- Closes the gap where a drone's arm leaves its canopy. Datum: the arm's axis.
- The arm has a round neck, Ø34, free for 22 mm inboard of the canopy's inner face; the seal can be slid on from the inboard end before the arm is fitted.
- The canopy's opening is an arch: radius 22 about the axis, with straight sides running down to the rim. Its wall leans 4° and comes down from above.
- A soft foam strip on the base plate has its top 17 mm below the axis.
- The top plate lies 20 to 21.5 mm above the axis. Its edge stands about 2.6 mm behind the canopy's inner face.
- Splashes and hose-down from outside; no pressure.
- Pesticide and fertiliser residue.
- 3,000 a year, six to a drone.

A 5 mm gap runs round the neck, open at the bottom so that the canopy can be lifted off. The seal therefore belongs to the arm and presses on the canopy's inner face.

It is a 4 mm slab of closed-cell EPDM foam, die cut. The top is a half circle of radius 26, overlapping the arch by 4 mm, and the sides run straight down. The foot ends 18.5 mm below the axis, so it sinks 1.5 mm into the foam strip and closes the lower corners. The hole is 31.6 mm across on a 34 mm neck. That grip seals the neck and holds the slab in place without glue, and the soft foam follows the wall's 4° lean. Between the wall and the top plate's edge the foam is squeezed from 4 to about 2.6 mm, roughly a third, which such foam bears.

CAD program (CadQuery, mm):

```python
"""Arch seal. It grips the neck of the arm, and closes the canopy's arch from inside."""

import cadquery as cq

ARCH_SEAL_R, ARCH_SEAL_T, ARCH_SEAL_FOOT, FOAM_SQUEEZE = 26, 4, 18.5, 1.2
ROOT_D = 34

seal = (
    cq.Workplane("XY")
    .moveTo(ARCH_SEAL_R, 0)
    .threePointArc((0, ARCH_SEAL_R), (-ARCH_SEAL_R, 0))
    .lineTo(-ARCH_SEAL_R, -ARCH_SEAL_FOOT)
    .lineTo(ARCH_SEAL_R, -ARCH_SEAL_FOOT)
    .close()
    .moveTo(0, 0)
    .circle(ROOT_D / 2 - FOAM_SQUEEZE)
    .extrude(ARCH_SEAL_T)
)

result = seal
```
